A double crank for a big-game fly reel, 300 a year, bright and smooth, in salt water. Datum: its inner face, on the reel's axis.

It is driven by a square, 6.45 mm across flats with corners on 8 mm, 1.75 mm long, and clamped against a shoulder by a nut. The nut is a hexagon, 12.7 mm across flats, with its corners turned to 14 mm. An M2 screw with a 4 mm head must stand beside one of its flats, wherever the nut comes up tight.

Two knobs, 15.4 mm across, turn on 7.5 mm pins held by M5 screws from behind. Winding takes 1.5 N m and the hand should need no more than 45 N. A hand may also push a knob with 100 N in the turning direction, 15.7 mm above the arm's middle. A 50 mm drag knob lies 0.6 mm behind the arm at its nearest. The frame's ring leaves a radius of 57 mm.

At 38.5 mm radius, 1.5 N m takes 39 N, and the 15.4 mm knobs stay well inside the ring. The push of 100 N also twists the arm with 1570 N mm. On a strip 9.5 × 1.9 mm that is 1570/(0.291 × 9.5 × 1.9²) = 157 MPa of shear, as bad as 272 MPa in tension, which annealed 316 would not stand. Half-hard 301 sheet does, and it polishes well.

The outline is laser-cut, so the S-curve, chosen for looks, costs no more than a straight bar. Its halves widen to 13.5 mm bosses under the pins. The drive hole is milled to 6.5 mm. The sheet is 0.15 mm thicker than the square is long, so the nut clamps the arm.

Two M2 holes lie 8.7 mm from the axis and 150° apart, which is two and a half flats of the nut. The head fits within 16° of a flat's middle, so one hole or the other always serves.

The model, in FreeCAD:

```python
"""Crank arm."""

import math

import FreeCAD as App
import Part
from FreeCAD import Vector

ARM_T = 1.9
CRANK_R = 38.5
HUB_D, BOSS_D = 15, 13.5
ARM_W, ARM_SWEEP, ARM_BLEND = 9.5, 62, 4  # the face of the S, whose halves leave the hub at ARM_SWEEP
DRIVE_AF = 6.5
DRIVE_D = 8.1
LOCK_M = 2
LOCK_R = 8.7
LOCK_ANGLES = (-39, 111)  # the second hole is half a flat out of step, so one of them suits any tight nut
PIN_CLEAR = 5.3


def polar(radius, angle):
    return (radius * math.cos(math.radians(angle)), radius * math.sin(math.radians(angle)))


LOCK_HOLES = [Vector(*polar(LOCK_R, angle)) for angle in LOCK_ANGLES]
PINS = [Vector(CRANK_R, 0, 0), Vector(-CRANK_R, 0, 0)]

# one half of the S, from the hub centre to the boss centre
sweep_r = CRANK_R / 2 / math.sin(math.radians(ARM_SWEEP))
sag = sweep_r * (1 - math.cos(math.radians(ARM_SWEEP)))
dx, dy = polar(ARM_W / 2, 90 - ARM_SWEEP)
hub_outer, hub_inner = Vector(-dx, -dy, 0), Vector(dx, dy, 0)
boss_outer, boss_inner = Vector(CRANK_R + dx, -dy, 0), Vector(CRANK_R - dx, dy, 0)
outline = Part.Wire([
    Part.Arc(hub_outer, Vector(CRANK_R / 2, -sag - ARM_W / 2, 0), boss_outer).toShape(),
    Part.LineSegment(boss_outer, boss_inner).toShape(),
    Part.Arc(boss_inner, Vector(CRANK_R / 2, -sag + ARM_W / 2, 0), hub_inner).toShape(),
    Part.LineSegment(hub_inner, hub_outer).toShape(),
])
half = Part.Face(outline).extrude(Vector(0, 0, ARM_T))
bosses = [Part.makeCylinder(BOSS_D / 2, ARM_T, pin) for pin in PINS]

hub = Part.makeCylinder(HUB_D / 2, ARM_T)
other_half = half.rotated(Vector(0, 0, 0), Vector(0, 0, 1), 180)
arm = hub.multiFuse([half, other_half] + bosses).removeSplitter()
corners = [
    edge for edge in arm.Edges
    if edge.BoundBox.ZLength > ARM_T / 2 and abs(edge.CenterOfMass.y) > 0.01
]
arm = arm.makeFillet(ARM_BLEND, corners)

drive = Part.makeCylinder(DRIVE_D / 2, ARM_T).common(
    Part.makeBox(DRIVE_AF, DRIVE_AF, ARM_T, Vector(-DRIVE_AF / 2, -DRIVE_AF / 2, 0))
)

holes = [Part.makeCylinder(PIN_CLEAR / 2, ARM_T, pin) for pin in PINS]
holes += [Part.makeCylinder(LOCK_M / 2, ARM_T, point) for point in LOCK_HOLES]

result = arm.cut([drive] + holes)
Part.show(result)
```
